A robot hand and its arm adapter meet face to face and are held by a clamp ring in two halves. Please design the half that takes the screws' heads.

Datum: the wrist axis, and the plane where the two faces meet. Each face ends in a rim 87 mm across and 1.2 mm thick at the edge, which slopes at 15° to a neck 80.6 mm across. The hand's base plate begins 4.3 mm above the joint plane.

The other half has M3 threads 47.5 mm either side of the axis, in the joint plane and square to the parting line. Its ends stop 0.5 mm short of the middle.

The joint carries 6 N m of bending and 100 N of push towards the arm. A technician opens it on site with a hex key, with the hand and arm in the way above and below. Ten hands a year.

Two sloping rims want a V-groove, and a groove in a ring is lathe work. I turn a full ring of 6061-T6, 105 mm outside and 82 mm in the bore, and cut this half 0.5 mm short of its diameter. The 1 mm between the halves lets the screws draw the slopes tight.

The groove has the rims' 15° slope and runs out to 88 mm, so the ring bears on the slopes and not on the rims' edges. At 8.2 mm high, it stays 0.2 mm below the base plate.

The screws lie along the parting direction, where a key reaches them from the side. Each has a 3.4 mm hole, 7 mm long, and a 6 mm wide scallop for its head that opens outwards.

With 1 kN in each screw, the ring pulls inwards with 1,000 / 43.5 = 23 N per mm of rim. Bending lifts the rim with only 6,000 / (π × 43.5²) = 1 N/mm.

CAD program (CadQuery, mm):

```python
"""Wrist ring. The half of the V-clamp that takes the screws' heads.
The wrist axis is z, which points to the hand; the faces meet at z = 4.7 (JOIN_Z), not at z = 0."""

import math
import cadquery as cq

RING_R = 52.5
RING_IN = 41
RING_LOW = 0.6
RING_HIGH = 8.8
RING_GAP = 0.5
RING_SCREW_X, RING_SEAT_Y, SCALLOP_WIDE, SCALLOP_OUT = 47.5, -7.5, 6, 2.4
JOIN_Z = 4.7
RIM_R = 43.5
RIM_THICK = 1.2
RIM_BEVEL = 15
CLEAR = {2: 2.2, 2.5: 2.7, 3: 3.4, 6: 6.6}
SIDES = (1, -1)

BEVEL = math.tan(math.radians(RIM_BEVEL))


def rim_half(r):
    """Half the height of the two V-rims together, at radius r."""
    return round(RIM_THICK + (RIM_R - r) * BEVEL, 3)


GROOVE_OUT = RIM_R + 0.5
RING = [(RING_IN, RING_LOW), (RING_R - 0.3, RING_LOW), (RING_R, RING_LOW + 0.3), (RING_R, RING_HIGH - 0.3), (RING_R - 0.3, RING_HIGH), (RING_IN, RING_HIGH),
        (RING_IN, JOIN_Z + rim_half(RING_IN)), (GROOVE_OUT, JOIN_Z + rim_half(GROOVE_OUT)), (GROOVE_OUT, JOIN_Z - rim_half(GROOVE_OUT)), (RING_IN, JOIN_Z - rim_half(RING_IN))]

other_half = cq.Workplane("XZ", origin=(0, -RING_GAP, 0)).rect(3 * RING_R, 3 * RING_R).extrude(-2 * RING_R)

seat = cq.Workplane("XZ", origin=(0, RING_SEAT_Y, 0))
scallops = (
    seat.pushPoints([(side * (RING_SCREW_X + SCALLOP_OUT / 2), JOIN_Z) for side in SIDES])
    .slot2D(SCALLOP_OUT + SCALLOP_WIDE, SCALLOP_WIDE)
    .extrude(RING_R)
)
screw_holes = (
    seat.pushPoints([(side * RING_SCREW_X, JOIN_Z) for side in SIDES])
    .circle(CLEAR[3] / 2)
    .extrude(RING_SEAT_Y + RING_GAP)
)

result = (
    cq.Workplane("XZ")
    .polyline(RING)
    .close()
    .revolve(360, (0, 0), (0, 1))
    .cut(other_half)
    .cut(scallops)
    .cut(screw_holes)
)
```
